Two posts carry a light crossbar with hinged brooms over a pallet conveyor, and 24 are needed a year. Heights count from the floor: a foot plate's top lies at 96 mm with an M16 spindle that rises 14 mm through it, a 38.1 mm square tie to a heavy frame meets the downstream face at 755 mm, the crossbar's gusset bolts to that same face with M8 threads at 852 and 894 mm, and a 3 mm cap must finish at 924 mm. The bolts enter from upstream through 12.7 mm sleeves that seat inside the downstream wall; each post bears about 80 N downward and 50 N along the line at its top.

The loads are small. Above the tie, 50 N on a 150 mm arm gives 7.5 N m, under 1 MPa in a 50.8 mm square tube with 3 mm walls. The size comes from the joints: flat faces for the gusset and the 38.1 mm tie, and 44.8 mm of clear inside for the foot's spindle.

It is S235 tube, sawn to 825 mm, which reaches from the foot plate to the underside of the cap. Foot plate, tie and cap are welded on.

The two bolt levels have different holes in opposite walls. The downstream wall has 9 mm for the M8 bolt alone, so the sleeve stops against it. The upstream wall has 13.5 mm, which lets the 12.7 mm sleeve in from outside after welding and painting. The bolt then clamps through the sleeve and not across the hollow tube.

CAD program (OpenSCAD, mm):

```openscad
// Portal post.

$fn = 96;

T3 = 3.04;
TUBE_WALL = 3;
CLEAR_8 = 9;
CLEAR_12 = 13.5;
LEG_Z = 96;
PORTAL_POST = 50.8;
PORTAL_TOP = 924;
GUSSET_BOLT_ZS = [-30, -72];
eps = 0.01;

module rounded_square(w, h, r) {
    offset(r = r) square([w - 2 * r, h - 2 * r], center = true);
}

module box_tube(w, h, wall, start, end) {
    translate([0, 0, start])
        linear_extrude(height = end - start)
            difference() {
                rounded_square(w, h, 2 * wall);
                rounded_square(w - 2 * wall, h - 2 * wall, wall);
            }
}

// Gusset bolt holes through the wall centred on x
module holes(x, d) {
    for (z = GUSSET_BOLT_ZS)
        translate([x, 0, PORTAL_TOP + z])
            rotate([0, 90, 0])
                cylinder(d = d, h = TUBE_WALL + 2 * eps, center = true);
}

difference() {
    box_tube(PORTAL_POST, PORTAL_POST, TUBE_WALL, LEG_Z, PORTAL_TOP - T3);
    holes(-(PORTAL_POST - TUBE_WALL) / 2, CLEAR_8);
    holes((PORTAL_POST - TUBE_WALL) / 2, CLEAR_12);
}
```
